This part carries a slender arm on the front of a drive box and gathers six drive wires onto it. Datum: centre of the box's front wall, x forward.

The 0.4 mm wires come through the wall at y = -32.5, 0 and 32.5, z = ±7.8, parallel to x. They must leave parallel to x on a 10 mm circle, 60° apart, the first on top and each next to its neighbour, so that none cross. Each runs in a PTFE tube, 1.6 outside, which may not bend tighter than 30 mm radius or slip out. The wall stops the tubes at the rear.

The arm's spine is a 1.2 mm rod on the axis, to be bonded in. It pushes back with up to 255 N if three drives stall together. The wall has M3 threads at y = ±37, z = ±6. Keep the length under 70. Five a year.

The wires need curved channels inside a solid, which rules out drilling. I print the cone in resin, standing on its flange so that the channels drain.

Each channel is two equal arcs. For the outer wires they shift 28.7 sideways over 58 of length, which gives a radius of 36.5. A much shorter cone would fall below 30. The channels are 1.9 across for the 1.6 tube. At the nose a 2 mm lip with 1 mm holes passes the wire and stops the tube.

The nose is 13.5 across, which leaves 0.8 of wall outside the channels. The base is 82 × 36 with a 3 mm flange, and pockets 6.5 across sink the four screw heads into the slope.

The rod's socket is drilled to 1.25 after printing, 15 deep. Its bond area is π × 1.2 × 15 = 57 mm², so 255 N gives 4.5 MPa even if the rod's end bears nothing.

The part in CadQuery (millimetres):

```python
"""Cone."""

import math
import cadquery as cq

CLEAR = {2.5: 2.9, 3: 3.4, 4: 4.5, 5: 5.5}
BLOCK_TOP = 13
SLIDE_PITCH = 32.5
BASE_SEAT = 6.5
SLIDER_Z = BASE_SEAT + BLOCK_TOP
SLIDER_H = 18
SHEET = 3
BOX_H = 97
INNER_H = BOX_H - 2 * SHEET
CONE_L, CONE_W, CONE_H, CONE_R, CONE_FLANGE, NOSE_D = 60, 82, 36, 10, 3, 13.5
NOSE_START = 340  # degrees: where the rim of the round nose starts and ends
CONE_HOLES, CONE_SEAT, CONE_POCKET_D = (74, 12), 5, 6.5
LINER_CHANNEL_D = 1.9
NOSE_LIP, NOSE_HOLE = 2, 1
LINER_L = CONE_L - NOSE_LIP
ROD_HOLE = 1.25
ROD_SOCKET = 15
WIRE_D = 0.4
WIRE_R = 5
WIRE_Z = INNER_H / 2 - SLIDER_Z - SLIDER_H - WIRE_D / 2
WIRES = {1: (0, 1), 2: (SLIDE_PITCH, 1), 3: (SLIDE_PITCH, -1), 4: (0, -1), 5: (-SLIDE_PITCH, -1), 6: (-SLIDE_PITCH, 1)}
X = cq.Vector(1, 0, 0)


def wire_offset(n):
    """y and z of wire n from the rod."""
    angle = math.radians(60 * (n - 1))
    return WIRE_R * math.sin(angle), WIRE_R * math.cos(angle)


def channel_ends(n):
    """Where wire n enters the cone, and where it meets the nose's lip."""
    return cq.Vector(0, WIRES[n][0], WIRES[n][1] * WIRE_Z), cq.Vector(LINER_L, *wire_offset(n))


def s_bend(start, end):
    """Two equal arcs that leave start and reach end along x."""
    middle = (start + end) * 0.5
    first = cq.Edge.makeTangentArc(start, X, middle)
    second = cq.Edge.makeTangentArc(middle, first.tangentAt(1), end)
    return cq.Wire.assembleEdges([first, second])


nose = (
    cq.Workplane("YZ", origin=(CONE_L, 0, 0))
    .transformed(rotate=(0, 0, NOSE_START))
    .circle(NOSE_D / 2)
)

cone = cq.Workplane("YZ").rect(CONE_W, CONE_H).extrude(CONE_FLANGE).edges("|X").fillet(CONE_R)
cone = cone.union(
    cq.Workplane(obj=cq.Solid.makeLoft([cone.faces(">X").wires().val(), nose.val()], True))
)

cone = cone.cut(cq.Workplane("YZ").rarray(*CONE_HOLES, 2, 2).circle(CLEAR[3] / 2).extrude(CONE_SEAT))
cone = cone.cut(
    cq.Workplane("YZ", origin=(CONE_SEAT, 0, 0))
    .rarray(*CONE_HOLES, 2, 2)
    .circle(CONE_POCKET_D / 2)
    .extrude(CONE_L)
)
cone = cone.cut(cq.Workplane("YZ", origin=(CONE_L, 0, 0)).circle(ROD_HOLE / 2).extrude(-ROD_SOCKET))

for n in WIRES:  # the wires leave parallel to the rod
    start, end = channel_ends(n)
    channel = cq.Workplane("YZ", origin=start.toTuple()).circle(LINER_CHANNEL_D / 2).sweep(s_bend(start, end))
    hole = cq.Workplane("YZ", origin=end.toTuple()).circle(NOSE_HOLE / 2).extrude(NOSE_LIP)
    cone = cone.cut(channel).cut(hole)

result = cone
```
